- Carries the winding and the field of a two-pole, 400 Hz motor, with about 0.4 T in the air gap.
- Fits an aluminium housing, bore 45 H7, which warms in use. It must neither slip nor turn.
- Inside it runs a rotor of 22.1 mm diameter and 40 mm length, which can be up to 0.06 mm off centre.
- Winding: 12 slots, each with 60 wires of 0.53 mm, a 0.2 mm liner and a 0.5 mm wedge. The wires go in from the bore; copper may fill at most half of the lined slot.
- At mid-length a set screw with a 2.5 mm point reaches in through the housing, to 21.2 mm from the axis.
- 300 a year; no money for a press tool.

At 400 Hz eddy currents call for thin sheet, so the core is a 40 mm stack of 0.35 mm M270-35A. Without a press tool the sheets are laser-cut, then bonded and ground outside and in.

A 22.5 mm bore leaves a 0.2 mm gap, over three times the possible offset. The teeth are parallel and 2.3 mm wide. Each gathers the flux of 5.9 mm of bore, so 0.4 T becomes about 1 T. Behind the slots 4.2 mm of back iron carries a similar density. The slots are 6 mm deep and hold 13.2 mm² of copper, under half of the lined area. Their mouths are 1.8 mm wide, so the wires drop in.

The outside is 45.05 mm for a shrink fit. Aluminium grows faster than steel, and some 40 K of warming could free the loosest pair. A 2.6 mm hole, spotted after shrinking, therefore takes the screw's point.

CAD program (CadQuery, mm):

```python
"""Stator core."""

from math import cos, radians, tan
import cadquery as cq

STATOR_D, STATOR_BORE, STACK_L, STACK_X = 45, 22.5, 40, 16
SLOTS, SLOT_IN, SLOT_OUT, SLOT_MOUTH, SLOT_R, TOOTH_W = 12, 12.3, 18.3, 1.8, 0.8, 2.3
STATOR_SHRINK = 0.05
DOG_X = STACK_X + STACK_L / 2
DOG_L = 2
DOG_HOLE, DOG_FLOOR = 2.6, 21.2  # spotted through the housing after shrinking


def slot_half_width(radius):
    half = radians(180 / SLOTS)
    return radius * tan(half) - TOOTH_W / 2 / cos(half)


def slot_cutter():
    """A stator slot on the x axis, between parallel teeth."""
    near, far = slot_half_width(SLOT_IN), slot_half_width(SLOT_OUT)
    slot = (
        cq.Workplane("XY")
        .polyline([(SLOT_IN, -near), (SLOT_OUT, -far), (SLOT_OUT, far), (SLOT_IN, near)])
        .close()
        .extrude(STACK_L)
        .edges("|Z")
        .fillet(SLOT_R)
    )
    mouth = cq.Workplane("XY").center(SLOT_IN, 0).rect(4, SLOT_MOUTH).extrude(STACK_L)
    return slot.union(mouth)


core = (
    cq.Workplane("XY")
    .circle((STATOR_D + STATOR_SHRINK) / 2)
    .circle(STATOR_BORE / 2)
    .extrude(STACK_L)
)

slot = slot_cutter()
for i in range(SLOTS):
    core = core.cut(slot.rotate((0, 0, 0), (0, 0, 1), i * 360 / SLOTS))

dog = (
    cq.Workplane("YZ", origin=(DOG_FLOOR, 0, DOG_X - STACK_X))
    .circle(DOG_HOLE / 2)
    .extrude(DOG_L)
)

result = core.cut(dog)
```
